- Frames the display and keys of an outdoor gas flowmeter, behind its window. Measure from the centre of the display board's front face: x right, y up, z outward.
- LCD: 40 x 26 mm, centred, 7.5 mm high; at least 33 x 18 mm of it must show.
- Three keys at x = -11, 0 and 11 mm, y = -19 mm, pressed through a printed film.
- The film is 59 mm across and 0.125 mm thick, and needs a flat face to stick to.
- Standoffs behind the board have M3 threads at 35 mm radius, at 45°, 135°, 225° and 315°. Screw heads are 5.6 mm across. The board must be clamped there too.
- Room: from z = 5.8 mm outward, a ring of 66 mm bore turns round the bezel when the cover is unscrewed. The glass begins at z = 11.6 mm.
- Sealed head, -20 to 45 °C outside; fingertip loads only.
- 2,000 pieces yearly.

A shallow cap covers the LCD and gives the film its flat face. It is moulded in ABS with an even 2 mm wall, and everything draws along z, so the mould needs no slides.

The cap is 9.8 mm high. That leaves 0.3 mm over the LCD and about 1.7 mm between film and glass. At 62 mm across it clears the turning ring by about 2 mm all round. The front edge is rounded by 1.5 mm, which leaves a flat as wide as the 59 mm film.

Four ears, 2 mm thick, reach out to the standoffs. Their 3.4 mm holes take the M3 screws, which clamp bezel and board together. The screw heads stay 1 mm clear of the cap's side.

The face has a 34 x 19 mm opening for the display. Below it, one slot of 34 x 12 mm serves all three keys, so the film can flex over each. A 3.5 mm web separates the two openings. Their edges have 3° of draft.

CAD program (FreeCAD, mm):

```python
"""Bezel."""

from math import cos, radians, sin, tan

import FreeCAD as App
import Part
from FreeCAD import Vector

POST_R = 35
EAR_W = 7.6
M3_HOLE = 3.4
FRONT_ANGLES = (45, 135, 225, 315)  # of the board posts
FRONT_POSTS = [(POST_R * cos(radians(a)), POST_R * sin(radians(a))) for a in FRONT_ANGLES]
VIEW_W = 34
VIEW_H = 19
BEZEL_D = 62
BEZEL_H = 9.8
BEZEL_WALL = 2
KEY_PITCH, KEY_Y, KEY_SLOT = 11, -19, 12  # the faceplate flexes over one slot onto three keys


def rounded_cone(r_bottom, r_top, height, radius):
    """A cone on z = 0 with its top edge rounded."""
    cone = Part.makeCone(r_bottom, r_top, height)
    top = [e for e in cone.Edges if e.CenterOfMass.z > height - 0.01]
    return cone.makeFillet(radius, top)


def slot_wire(length, width, z):
    """A slot along x, its length taken between the arc centres."""
    x, r = length / 2, width / 2
    a, b = Vector(-x, -r, z), Vector(x, -r, z)
    c, d = Vector(x, r, z), Vector(-x, r, z)
    return Part.Wire([
        Part.LineSegment(a, b).toShape(),
        Part.Arc(b, Vector(x + r, 0, z), c).toShape(),
        Part.LineSegment(c, d).toShape(),
        Part.Arc(d, Vector(-x - r, 0, z), a).toShape(),
    ])


def rounded_rectangle_wire(width, height, r, z):
    x, y = width / 2, height / 2
    m = r * (1 - cos(radians(45)))  # from the sharp corner to the middle of the arc, along x and y
    return Part.Wire([
        Part.LineSegment(Vector(-x + r, -y, z), Vector(x - r, -y, z)).toShape(),
        Part.Arc(Vector(x - r, -y, z), Vector(x - m, -y + m, z), Vector(x, -y + r, z)).toShape(),
        Part.LineSegment(Vector(x, -y + r, z), Vector(x, y - r, z)).toShape(),
        Part.Arc(Vector(x, y - r, z), Vector(x - m, y - m, z), Vector(x - r, y, z)).toShape(),
        Part.LineSegment(Vector(x - r, y, z), Vector(-x + r, y, z)).toShape(),
        Part.Arc(Vector(-x + r, y, z), Vector(-x + m, y - m, z), Vector(-x, y - r, z)).toShape(),
        Part.LineSegment(Vector(-x, y - r, z), Vector(-x, -y + r, z)).toShape(),
        Part.Arc(Vector(-x, -y + r, z), Vector(-x + m, -y + m, z), Vector(-x + r, -y, z)).toShape(),
    ])


def bezel_hollow():
    r = BEZEL_D / 2 - BEZEL_WALL
    return rounded_cone(r + 0.3, r, BEZEL_H - BEZEL_WALL, 0.6)


bezel = rounded_cone(BEZEL_D / 2 + 0.3, BEZEL_D / 2, BEZEL_H, 1.5)

# Ears, drafted 2 degrees
draft = BEZEL_WALL * tan(radians(2))
ear = Part.makeLoft([
    slot_wire(EAR_W, EAR_W, 0),
    slot_wire(EAR_W, EAR_W - 2 * draft, BEZEL_WALL),
], True, True)
ear.translate(Vector(POST_R - EAR_W / 2, 0, 0))
ears = [ear.rotated(Vector(0, 0, 0), Vector(0, 0, 1), a) for a in FRONT_ANGLES]
bezel = bezel.multiFuse(ears).removeSplitter()
bezel = bezel.cut(bezel_hollow())

# View and key openings, narrowing by 3 degrees from the front face inwards
draft = BEZEL_WALL * tan(radians(3))
view = Part.makeLoft([
    rounded_rectangle_wire(VIEW_W - 2 * draft, VIEW_H - 2 * draft, 1.5 - draft, BEZEL_H - BEZEL_WALL),
    rounded_rectangle_wire(VIEW_W, VIEW_H, 1.5, BEZEL_H),
], True, True)
keys = Part.makeLoft([
    slot_wire(2 * KEY_PITCH, KEY_SLOT - 2 * draft, BEZEL_H - BEZEL_WALL),
    slot_wire(2 * KEY_PITCH, KEY_SLOT, BEZEL_H),
], True, True)
keys.translate(Vector(0, KEY_Y, 0))
bezel = bezel.cut(view).cut(keys)

for x, y in FRONT_POSTS:
    bezel = bezel.cut(Part.makeCylinder(M3_HOLE / 2, BEZEL_WALL + 2, Vector(x, y, -1)))

result = bezel.removeSplitter()
Part.show(result)
```
